Datum: underside of the fixed bonnet's land; distances from the valve's axis.
- **Job:** locks a shut valve against 3 N m when a padlock (3 to 6.4 mm shackle) hangs in it; pushed down, it frees the handle. 6,000 a year.
- **Bonnet:** land 2 mm high, out to 9.97, with a 4 mm keyway, floor at 7.4. Below it, a groove 15 mm across and 8 high. At the open end the land has a 2.5 mm notch, where the slide should click.
- **Collar:** turns with the handle; a 4 mm keyway from 2.3 up to a roof at 6.9, out to 9.75.
- **Handle:** opens by a quarter turn, anticlockwise from above, and rises 1 mm. Shut, it reaches from 9.5 to 25.3, with a slot at least 8.9 x 1.8 mm centred at 11.35. A 2 mm pin crosses it at 11.7 and must not hinder 8 mm of travel.
- **Spring:** 4.5 mm across, centred at 7.5, pushes up at 22.3.
- **Sleeve:** fixed, up to 9.2. The slide swings in its pocket, 5.4 mm wide on a radius of 10.4, with round ends centred 8 degrees beyond the slide's shut and open places.

Eye, slot, key and lug all point one way from a flat plate. That suits metal injection moulding: one pull, and a flat front to sinter on. 17-4PH is aged afterwards for strength.

- **Blade:** 8.6 x 1.5 mm, to run in the handle's slot; below 17.5 it narrows to a 5.7 mm leg for the sleeve's pocket. The 7 mm eye passes a 6.4 mm shackle but leaves only 0.8 mm of metal on each side.
- **Key:** 3.7 mm wide, 2.9 deep and 7.5 high, so that raised it fills both keyways. 3 N m gives about 340 N on 2.27 x 2 mm of land, or 75 MPa.
- **Key's top:** a steep ramp on one side, 2.4 mm high and 1.2 wide, finds the keyways. A flat one, 0.4 mm high, enters the notch and makes the click.
- **Slot:** 2.9 mm wide, with 9 mm between its end centres, for the pin: the slide sinks up to 8 mm, and the open handle has risen by 1.
- **Lug:** 5 mm long, over the spring.

A 3 mm shackle sets the heights of key and eye, as the slide can sink until the eye's top rests on it. With a key of 6.9 mm, up to the collar's present roof, and the eye centred in its round top at 29, the slide would sink 4.2 mm. Only the 0.4 mm ramp would then hold in the collar, and the land would bear on only 0.3 mm of the key's straight side: 340 N make 500 MPa there, over twice the yield of the bonnet's 316.

So the key is 7.5 mm high, and the eye is centred at 28.6. The eye's top, at 32.1, still clears a 6.4 mm shackle lying on the handle's 0.3 mm label, which reaches 32.0. On a 3 mm shackle, which reaches 28.3, the slide sinks 3.8 mm. That leaves 1 mm of straight side in the collar and 1.3 mm on the land, at about 170 and 115 MPa. Both are below the yield of the collar's 303 and the bonnet's 316, about 200 MPa, so the slide locks against 3 N m with a 3 mm shackle too. The handle comes free with the slide 7.5 mm down, its top still 0.5 mm above the handle for the thumb.

The collar's designer is asked to take the keyway up to 7.5 and to raise the spring's seat above it by 0.6 mm. The slide must not be fitted before that: under the present roof at 6.9 it stays 0.6 mm lower, and the eye's top, then at 31.5, is too low for a 6.4 mm shackle. The spring's designer is asked for a spring that fits in 13.6 mm when the valve is shut and closes to 5.1 mm when it is open.

The model, in FreeCAD:

```python
"""Lock slide, raised. z = 0 is the underside of the bonnet's land; y = 0 is the blade's front, 12.1 from the valve's axis, and y runs towards the axis."""

import math

import FreeCAD as App
import Part
from FreeCAD import Vector

PLAY = 0.3
DRAFT = 0.5
LEDGE_Z = 25.2
FOIL = 0.1
FOILS = 2
HOLDER_H = 7.4
BONNET_H = 26.4
LOCK_TRAVEL = 8
STROKE = 1  # rise of the open handle, and of the pin in it
LAND_H = 2
KEYWAY_W = 4
COLLAR_KEYWAY_H = 5.2  # keeps hold of the key when the slide sinks onto a 3 mm shackle
COLLAR_H = 7
COLLAR_GAP = 0.3
TANG_H = 10.2
PIN_Z = 2.2
SOCKET_H = 10
SLIDE_W = 8.6
SLIDE_T = 1.5
EYE_D = 7
EYE_Z = 28.6
HEAD_Z = 29  # centre of the round top; the eye sits lower, so that the slide sinks less on a thin shackle
LEG_W, LEG_H, PIN_SLOT_W = 5.7, 17.5, 2.9
KEY_W, KEY_L, KEY_H, KEY_RAMP = KEYWAY_W - PLAY, 2.9, LAND_H + COLLAR_GAP + COLLAR_KEYWAY_H, 1.2
DETENT_RAMP_L, DETENT_RAMP_H = 1, 0.4
LUG_W, LUG_L, LUG_H = 4.5, 5, 1.5
SPRING_FITTED = 13.6
SPRING_SEAT_DEPTH = 0.6
CAP_LEDGE_Z = 2.1
Z_BODY = CAP_LEDGE_Z
Z_FOIL = Z_BODY + LEDGE_Z
Z_HOLDER = Z_FOIL + FOILS * FOIL
Z_BONNET = Z_HOLDER + HOLDER_H
Z_COLLAR = Z_BONNET + BONNET_H + COLLAR_GAP
Z_SPRING = Z_COLLAR + COLLAR_H - SPRING_SEAT_DEPTH
Z_HANDLE = Z_COLLAR + COLLAR_H + TANG_H - SOCKET_H
Z_SLIDE = Z_COLLAR + COLLAR_KEYWAY_H - KEY_H


def mirrored(side):
    """A symmetric outline from the corners of its right side."""
    return [*[(-x, z) for x, z in reversed(side)], *side]


def lug_section(y, inset):
    """Outline of the spring lug at y, drawn in by inset on every side."""
    x = LUG_W / 2 - inset
    z0, z1 = lug_z + inset, lug_z + LUG_H - inset
    return Part.makePolygon([Vector(-x, y, z0), Vector(x, y, z0), Vector(x, y, z1),
                             Vector(-x, y, z1), Vector(-x, y, z0)])


pin_z, pin_travel = Z_HANDLE + PIN_Z - Z_SLIDE, LOCK_TRAVEL + STROKE
lug_z = Z_SPRING + SPRING_FITTED - Z_SLIDE
side = [(LEG_W / 2, 0), (LEG_W / 2, LEG_H), (SLIDE_W / 2, LEG_H + SLIDE_T), (SLIDE_W / 2, HEAD_Z)]

# Blade with the padlock eye and the spring pin's slot
points = [Vector(x, 0, z) for x, z in mirrored(side)]
top = Part.Arc(points[-1], Vector(0, 0, HEAD_Z + SLIDE_W / 2), points[0]).toShape()
outline = Part.Wire(Part.makePolygon(points).Edges + [top])
blade = Part.Face(outline).extrude(Vector(0, SLIDE_T, 0))
eye = Part.makeCylinder(EYE_D / 2, SLIDE_T, Vector(0, 0, EYE_Z), Vector(0, 1, 0))
r = PIN_SLOT_W / 2
z0, z1 = pin_z, pin_z + pin_travel
slot = Part.Wire([
    Part.LineSegment(Vector(r, 0, z0), Vector(r, 0, z1)).toShape(),
    Part.Arc(Vector(r, 0, z1), Vector(0, 0, z1 + r), Vector(-r, 0, z1)).toShape(),
    Part.LineSegment(Vector(-r, 0, z1), Vector(-r, 0, z0)).toShape(),
    Part.Arc(Vector(-r, 0, z0), Vector(0, 0, z0 - r), Vector(r, 0, z0)).toShape(),
])
blade = blade.cut(eye).cut(Part.Face(slot).extrude(Vector(0, SLIDE_T, 0)))

# Key that ties the collar to the bonnet; its steep ramp finds the keyways, its flat one is the open detent
half = KEY_W / 2
corners = [(-half, 0), (half, 0), (half, KEY_H - 2 * KEY_RAMP), (half - KEY_RAMP, KEY_H),
           (DETENT_RAMP_L - half, KEY_H), (-half, KEY_H - DETENT_RAMP_H), (-half, 0)]
key = Part.Face(Part.makePolygon([Vector(x, SLIDE_T, z) for x, z in corners]))
key = key.extrude(Vector(0, KEY_L, 0))

# Spring lug
inset = LUG_L * math.tan(math.radians(DRAFT))
lug = Part.makeLoft([lug_section(SLIDE_T, 0), lug_section(SLIDE_T + LUG_L, inset)], True, True)

result = blade.fuse(key).fuse(lug).removeSplitter()
Part.show(result)
```
